Design the drive-end shield of a 146 mm square servo motor, 2,000 a year. It carries the motor on the machine and holds the front bearing. Datum: mounting face and shaft axis, counting rearward; x is to the right as seen from the rear, y is up.

- Machine: spigot 130 j6, up to 3.5 high; four M10 bolts with 20 mm washers on a 165 circle, on the diagonals.
- Bearing 30 × 62 × 16, front face at 10, inserted from the front and located both ways.
- Housing: joint face at 48, bore 134.8 H6. M6 screws at (±64.5, ±39.5) reach 14.4 into you. A 4 mm dowel at (30, −67) projects 3.
- Shaft: 37 across from 26, 44 from 38.
- Winding resin: 118 across from 47.5, full bore from 53.5.
- Lifting eye M10, shank 17, on one side at 16.

Loads: 91 N m, 1,300 N at the bearing, 22 kg of motor overhung. Splashing coolant; up to 100 °C.

Everything hangs on this piece, so it is one A356 casting from a gravity die, then turned on both sides, drilled and tapped. The flange is 13.5 mm thick. Behind it the four corners are cut back so that the bolts can be reached, with spot faces for the washers.

The bearing sits in a hub 78 mm across, tied to the outer wall by eight ribs. Seven are 7 mm thick. The eighth is 20 mm, because the lifting thread is 20 mm deep and runs through the wall into it. The seat is drawn 0.02 mm tight, which holds only when cold: at 100 °C the aluminium outgrows the steel ring by 0.05 mm and leaves it 0.03 mm of play, about what an H7 seat gives. That will do for a load that always pulls the same way. A lip behind and a circlip groove of 65 mm in front locate the ring, and the seat is 0.2 mm longer than the bearing to take a shim.

A register 5 mm long centres the housing and has a groove for an O-ring against coolant. The core round the hub has 3° of draft, and machined faces have 1.5 mm of stock.

The part in build123d (millimetres):

```python
"""Front shield."""

import functools
import math
from build123d import *

FRAME = 146
FLAT = 95
RECESS_R = 14
FRONT_L = 48
SHIELD_DRAFT = 1
CORE_DRAFT = 3
STOCK = 1.5  # on the machined faces of the shields
LEAD_IN = 0.5
FLANGE_T, FLANGE_R, FLANGE_BLEND = 13.5, 12, 2.5
BOLT_CIRCLE, BOLT_HOLE = 165, 12
SPOT_D, SPOT_DEPTH = 21, 1  # seats for ISO 7089 M10 washers, cut down the recesses
SPIGOT_D, SPIGOT_H = 130, 3.5
DISH_D, DISH_FLOOR_D, DISH_Z, DISH_STEP = 104, 101, 1, 1
PLUG_D = 10
PLUG_Z = 16
PLUG_THREAD = 20  # takes the 17 long shank of a DIN 580 M10 lifting eye
STATOR_D, SHRINK_FIT = 135, 0.2  # the warm housing outgrows the stack by 0.1
REGISTER_D = STATOR_D - SHRINK_FIT  # one honed bore through the housing centres the stator and both shields
REGISTER_L, REGISTER_PLAY = 5, 0  # H6/h6; the shrunk-in stack spreads the housing's ends by 0.03, which is the play
RING_GROOVE_D = 132.5
RING_GROOVE_W = 2.15
RING_LAND = 1.5
LOBE_FAR = 64.5
LOBE_NEAR = 39.5
TIE_D = 6
TIE_THREAD = 18
TIE_SPOTS = [(i * LOBE_FAR, j * LOBE_NEAR) for i, j in ((1, 1), (-1, -1), (-1, 1), (1, -1))]
DOWEL_D = 4
DOWEL_OUT = 3
DOWEL_AT = (30, -67)
DOWEL_PLAY = 0.1
FRONT_BEARING = (30, 62, 16, 39, 55, 9.5)  # 6206
FRONT_BEARING_Z = 10
FRONT_SEAT_FIT, FRONT_ENTRY_PLAY = 0.02, 0.2  # when cold, the N6 seat grips the located ring, which passes freely up to the groove
FRONT_SHIM = (50, 61.9, 0.2)  # picked so that the ring has no play behind its circlip
BORE_CLIP_T = 2
BORE_CLIP_GROOVE = 65
BORE_CLIP_SLOT = 2.15
ROOM_D, ROOM_BLEND = 120, 3
FEED_PAD_D, FEED_PAD_R = 36, 48  # the front shield's four risers stand on pads in the dish, which the lathe takes off
FRONT_FLOOR, FRONT_HUB_D, FRONT_HUB_END, FRONT_LIP_D = 10, 78, 31, 55
RIB_COUNT, RIB_T, RIB_END, RIB_BLEND, PLUG_RIB_T = 8, 7, 27, 2, 20
PITCH = {2.5: 0.45, 3: 0.5, 4: 0.7, 5: 0.8, 6: 1, 10: 1.5, 12: 1.75}
TAP_DRILL = {2.5: 2.05, 3: 2.5, 4: 3.3, 5: 4.2, 6: 5, 10: 8.5}
UP = (Align.CENTER, Align.CENTER, Align.MIN)


def tan(degrees):
    return math.tan(math.radians(degrees))


def drill_depth(d, thread):
    """Full-diameter depth of the tap drill under a thread of that length."""
    return thread + 3 * PITCH[d]


def turned(points, blend=0, blended=()):
    """A solid of revolution about z through (radius, z) points; the corners listed in blended are rounded."""
    with BuildPart() as solid:
        with BuildSketch(Plane.XZ) as section:
            Polygon(*points, align=None)
            if blend:
                fillet([v for v in section.vertices() if any(math.dist((v.X, v.Y), points[k]) < 1e-4 for k in blended)], blend)
        revolve(axis=Axis.Z)
    return solid.part


def tapped(d, thread):
    """The room of a blind tapped hole below z = 0."""
    r, depth = TAP_DRILL[d] / 2, drill_depth(d, thread)
    return turned([(0, 0), (d / 2, 0), (d / 2, -thread), (r, -thread), (r, -depth), (0, -depth - r * tan(20))])


def dowel_hole(d, depth):
    """The room of a chamfered blind hole below z = 0."""
    return turned([(0, 0), (d / 2 + 0.3, 0), (d / 2, -0.3), (d / 2, -depth), (0, -depth - d / 2 * tan(20))])


def cast_boss(d, root, tip):
    """A spigot of diameter d as cast between the heights root and tip: with stock, draft and a blend at its root."""
    r, sunk = d / 2 + STOCK, root - math.copysign(1, tip - root)
    return turned([(0, sunk), (r + 2.2, sunk), (r + 2.2, root), (r + 0.2, root), (r, tip), (0, tip)], 1.5, (3,))


def register_profile():
    """(radius, height over the joint face) along a shield's register, from its tip to its root."""
    r, groove = (REGISTER_D - REGISTER_PLAY) / 2, RING_GROOVE_D / 2
    return [(r - LEAD_IN, REGISTER_L), (r, REGISTER_L - LEAD_IN), (r, RING_LAND + RING_GROOVE_W), (groove, RING_LAND + RING_GROOVE_W),
            (groove, RING_LAND), (r, RING_LAND), (r, 0)]


@functools.cache
def front_shield_casting():
    top, room, hub, lean = FRONT_L + REGISTER_L + STOCK, ROOM_D / 2, FRONT_HUB_D / 2, tan(CORE_DRAFT)
    with BuildPart() as recess:
        with BuildSketch(Plane.XY.offset(top)):
            side = FRAME + 20 - FLAT + 2 * (top - FLANGE_T) * tan(SHIELD_DRAFT)
            RectangleRounded(side, side, RECESS_R)
        extrude(amount=FLANGE_T - top, taper=SHIELD_DRAFT)
        fillet(recess.faces().sort_by(Axis.Z)[0].edges(), FLANGE_BLEND)
    with BuildPart() as ribs:
        for k in range(RIB_COUNT):
            with BuildPart(mode=Mode.PRIVATE) as rib:
                with BuildSketch(Plane.XY.offset(FRONT_FLOOR - 1)):
                    with Locations((room - 10, 0)):
                        Rectangle(30, PLUG_RIB_T if k == RIB_COUNT / 2 else RIB_T)
                extrude(amount=RIB_END - FRONT_FLOOR + 1, taper=CORE_DRAFT)
                fillet(rib.edges().group_by(Axis.Z)[-1].filter_by(Axis.X), 2)
            add(rib.part, rotation=(0, 0, k * 360 / RIB_COUNT))
    with BuildPart() as room_core:
        add(turned([(0, FRONT_HUB_END), (hub, FRONT_HUB_END), (hub + lean * (FRONT_HUB_END - FRONT_FLOOR), FRONT_FLOOR),
                    (room - lean * (top - FRONT_FLOOR) / 2, FRONT_FLOOR), (room + lean * (top - FRONT_FLOOR) / 2, top), (0, top)], ROOM_BLEND, (1, 2, 3)))
        add(ribs.part, mode=Mode.SUBTRACT)
        fillet(room_core.edges(Select.NEW), RIB_BLEND)
    face = -SPIGOT_H - STOCK
    with BuildPart() as dish_core:
        with BuildSketch(Plane.XY.offset(face)) as mouth:
            Circle(DISH_FLOOR_D / 2 - STOCK)
            with PolarLocations(FEED_PAD_R, 4, 45):
                Circle(FEED_PAD_D / 2, mode=Mode.SUBTRACT)
            fillet(mouth.vertices(), ROOM_BLEND)
        extrude(amount=SPIGOT_H + DISH_Z, taper=2 * CORE_DRAFT)
        fillet(dish_core.edges().group_by(Axis.Z)[-1], STOCK)
    with BuildPart() as casting:
        for reach in (FRONT_L + STOCK - FLANGE_T, -FLANGE_T - STOCK):
            with BuildSketch(Plane.XY.offset(FLANGE_T)):
                RectangleRounded(FRAME, FRAME, FLANGE_R)
            extrude(amount=reach, taper=SHIELD_DRAFT)
        with GridLocations(FRAME + 20, FRAME + 20, 2, 2):
            add(recess.part, mode=Mode.SUBTRACT)
        add(cast_boss(SPIGOT_D, -STOCK, -SPIGOT_H - STOCK))
        add(cast_boss(REGISTER_D, FRONT_L + STOCK, top))
        add(room_core.part, mode=Mode.SUBTRACT)
        bore, lip, seat = FRONT_BEARING[1] / 2 - STOCK, FRONT_LIP_D / 2 - STOCK, FRONT_BEARING_Z + FRONT_BEARING[2] - STOCK
        add(dish_core.part, mode=Mode.SUBTRACT)
        add(turned([(0, face), (bore, face), (bore - 0.9, seat), (lip, seat), (lip - 0.3, FRONT_HUB_END), (0, FRONT_HUB_END)], 1.5, (2,)), mode=Mode.SUBTRACT)
    return casting.part


def front_bore():
    """(radius, z) from the spigot's face inward: the dish with its step, the entry, the bearing seat and its lip."""
    dish, floor, groove = DISH_D / 2, DISH_FLOOR_D / 2, FRONT_BEARING_Z - BORE_CLIP_T
    entry, seat, end = (FRONT_BEARING[1] + FRONT_ENTRY_PLAY) / 2, (FRONT_BEARING[1] - FRONT_SEAT_FIT) / 2, FRONT_BEARING_Z + FRONT_BEARING[2] + FRONT_SHIM[2]
    return [(dish + 0.3, -SPIGOT_H), (dish, 0.3 - SPIGOT_H), (dish, DISH_Z - DISH_STEP), (floor, DISH_Z - DISH_STEP), (floor, DISH_Z), (entry + LEAD_IN, DISH_Z),
            (entry, DISH_Z + LEAD_IN), (entry, groove + 1), (seat, groove + BORE_CLIP_SLOT + LEAD_IN), (seat, end), (FRONT_LIP_D / 2, end), (FRONT_LIP_D / 2, FRONT_HUB_END + 1)]


spigot = SPIGOT_D / 2
with BuildPart() as shield:
    add(front_shield_casting())
    add(turned([(0, -10), (FRAME, -10), (FRAME, 0), (spigot, 0), (spigot, LEAD_IN - SPIGOT_H), (spigot - LEAD_IN, -SPIGOT_H), (0, -SPIGOT_H)]), mode=Mode.SUBTRACT)
    add(turned([(0, -SPIGOT_H), *front_bore(), (0, FRONT_HUB_END + 1)]), mode=Mode.SUBTRACT)
    with Locations((0, 0, FRONT_BEARING_Z - BORE_CLIP_T)):
        Cylinder(BORE_CLIP_GROOVE / 2, BORE_CLIP_SLOT, align=UP, mode=Mode.SUBTRACT)
    add(turned([(0, FRONT_L + REGISTER_L), *[(r, FRONT_L + h) for r, h in register_profile()], (FRAME, FRONT_L), (FRAME, FRONT_L + 10), (0, FRONT_L + 10)]), mode=Mode.SUBTRACT)
    with PolarLocations(BOLT_CIRCLE / 2, 4, 45):
        Cylinder(BOLT_HOLE / 2, FLANGE_T, align=UP, mode=Mode.SUBTRACT)
        with Locations((0, 0, FLANGE_T - SPOT_DEPTH)):
            Cylinder(SPOT_D / 2, FRONT_L, align=UP, mode=Mode.SUBTRACT)
    with Locations(*[(x, y, FRONT_L) for x, y in TIE_SPOTS]):
        add(tapped(TIE_D, TIE_THREAD), mode=Mode.SUBTRACT)
    with Locations((*DOWEL_AT, FRONT_L)):
        add(dowel_hole(DOWEL_D + DOWEL_PLAY, DOWEL_OUT + 2), mode=Mode.SUBTRACT)
    with Locations(Location((-FRAME / 2, 0, PLUG_Z), (0, -90, 0))):
        add(tapped(PLUG_D, PLUG_THREAD), mode=Mode.SUBTRACT)

result = shield.part
```
